Please design the seal between a robot base's round bottom lid and its iron casting.

The casting has a flat land round a 360 mm opening. The lid seats on it metal to metal at its rim. Inside that rim the lid has a channel, 1.3 mm deep, from 359 to 393 mm diameter, and the seal lies in it. Twelve M5 screws pass through the channel on a 378 mm circle, the first at 15° from the datum axis and the rest every 30°.

Coolant jets reach the floor round the base, and there is air at up to 0.3 bar inside. The lid comes off for service and goes back on with the same seal. Forty are needed each year.

The channel fixes the squeezed height at 1.3 mm, so the free thickness decides the sealing pressure. A 2 mm sheet is squeezed by 0.7 mm, or 35%. Solid rubber would resist that much and lift the lid between its screws. Closed-cell nitrile sponge gives way easily, keeps water out of its cells and recovers when the lid comes off.

The ring runs from 362 to 392 mm diameter. Its inner edge stays 1 mm on the casting's land, and its outer edge stays 0.5 mm inside the channel, so it cannot creep under the metal seat.

The twelve 5.5 mm holes leave 4.25 mm of sponge outside and 5.25 mm inside, so the seal runs unbroken round both sides of each screw. A laser cuts it from sheet in one piece, without a joint.

The model, in build123d:

```python
"""Bottom lid gasket."""

import math
from typing import NamedTuple
from build123d import *

LID = 6
LID_GAP = 0.5
LEDGE = 2.5
GASKET_FREE = 2
CLEARANCE = {4: 4.5, 5: 5.5, 6: 6.6, 8: 9, 10: 11, 12: 13.5, 16: 17.5}
UP = (0, 0, 1)


class Bolts(NamedTuple):
    """A screwed joint: thread, screw length, thickness under the heads, places on the joint face."""
    d: int
    length: int
    grip: float
    points: tuple
    standard: str = "ISO4762"


class Cover(NamedTuple):
    """A flat lid: its outline, its screws, and the width of the land that it seals on."""
    circles: tuple
    points: tuple
    land: float = 18

    @property
    def bolts(self):
        return Bolts(5, 14, LID, self.points, "ISO10642")


def polar(r, angle, x=0, y=0):
    return x + r * math.cos(math.radians(angle)), y + r * math.sin(math.radians(angle))


def ring(r, count, start=0):
    return tuple(polar(r, start + 360 * k / count) for k in range(count))


def mirrored(*points):
    """The points, and their images across the x axis."""
    return (*points, *((x, -y) for x, y in reversed(points) if y))


def disc(r, x=0, y=0):
    return ((x, y, r),)


def oblong(length, width, r, x=0, y=0):
    a, b = length / 2 - r, width / 2 - r
    return tuple(dict.fromkeys((x + i * a, y + j * b, r) for i, j in ((1, -1), (1, 1), (-1, 1), (-1, -1))))


def grown(circles, by):
    return tuple((x, y, r + by) for x, y, r in circles)


def arcs(circles):
    """For each circle, counter-clockwise: its centre, radius and the angles between which a taut band lies on it."""
    leaves = [math.degrees(math.atan2(b[1] - a[1], b[0] - a[0]) - math.acos((a[2] - b[2]) / math.dist(a[:2], b[:2])))
              for a, b in zip(circles, circles[1:] + circles[:1])]
    return [(*c, leaves[k - 1], leaves[k - 1] + (leaves[k] - leaves[k - 1]) % 360) for k, c in enumerate(circles)]


def outline(circles):
    """Arcs and tangents round the circles."""
    if len(circles) == 1:
        x, y, r = circles[0]
        return Wire.make_circle(r, Plane((x, y, 0)))
    bows = [[polar(r, a, x, y) for a in (start, (start + end) / 2, end)] for x, y, r, start, end in arcs(circles)]
    return Wire([edge for bow, after in zip(bows, bows[1:] + bows[:1]) for edge in (Edge.make_three_point_arc(*bow), Edge.make_line(bow[2], after[0]))])


COVERS = {
    "Shoulder lid": Cover(((0, 0, 143), (302, 0, 63)), mirrored((356, 0), (262, 65), (126, 104), (0, 134), (-95, 95), (-134, 0)), 17),
    "Elbow lid": Cover(((0, 0, 122), (300, 0, 61)), mirrored((352, 0), (260, 62), (124, 89), (0, 113), (-80, 80), (-113, 0))),
    "Hatch": Cover(oblong(380, 284, 100), tuple((s * x, s * y) for s in (1, -1) for x, y in ((-104, 132), (-18, 133), (70, 133), (144, 115), (181, 41), (181, -36), (159, -102)))),
    "Side lid": Cover(((-70, -14, 45), (62, 12, 50), (98, 50, 22), (-58, 32, 40)), ((-78, 55), (15, 63), (108, 57), (100, -3), (18, -37), (-76, -49), (-106, -8))),
    "Rear lid": Cover(oblong(180, 208, 80), tuple(polar(71, a, math.copysign(10, math.cos(math.radians(a))), math.copysign(24, 180 - a)) for a in range(22, 360, 45))),
    "Elbow top lid": Cover(disc(70), ring(61, 8, 22.5)),
    "Fork top lid": Cover(disc(86), ring(77, 8, 22.5)),
    "Belt cover": Cover(((0, 0, 90), (-380, 64, 20), (-401, 0, 20), (-380, -64, 20)), mirrored((-412, 0), (-354, 75), (-254, 77), (-163, 78), (-62, 80), (0, 81), (81, 0))),
    "Motor lid": Cover(((-215, 0, 86), (-340, 0, 86)), tuple(polar(77, a, -215) for a in (-90, -30, 30, 90)) + tuple(polar(77, a, -340) for a in (90, 150, 210, 270))),
    "Pot lid": Cover(((-180, 0, 150), (15, -120, 30), (15, 50, 30)), (*(polar(139, a, -180) for a in range(90, 271, 45)), (-112, -139), (-45, -139), (30, -132), (35, -35), (30, 62), (-75, 104)), 20),
    "Bottom lid": Cover(disc(199), ring(189, 12, 15), 19),
    "Connector panel": Cover(oblong(276, 134, 20), mirrored((-126, 55), (-43, 58), (43, 58), (126, 55))),
}
CAP_R = 86
CAP_FLANGE = 103
GASKETS = {  # outline, opening, holes
    **{name: (grown(cover.circles, -LEDGE - LID_GAP), grown(cover.circles, 1 - cover.land), cover.points) for name, cover in COVERS.items()},
    "Pot cap": (disc(CAP_FLANGE - LID_GAP), disc(CAP_R + LID_GAP), ()),
}


def gasket_outlines(name):
    outer, inner, points = GASKETS[name]
    return outer, [*(disc(CLEARANCE[5] / 2, *point) for point in points), inner]


name = "Bottom lid"

outer, openings = gasket_outlines(name)
with BuildPart() as gasket:
    extrude(Face(outline(outer), [outline(opening) for opening in openings]), GASKET_FREE, UP)

result = gasket.part
```
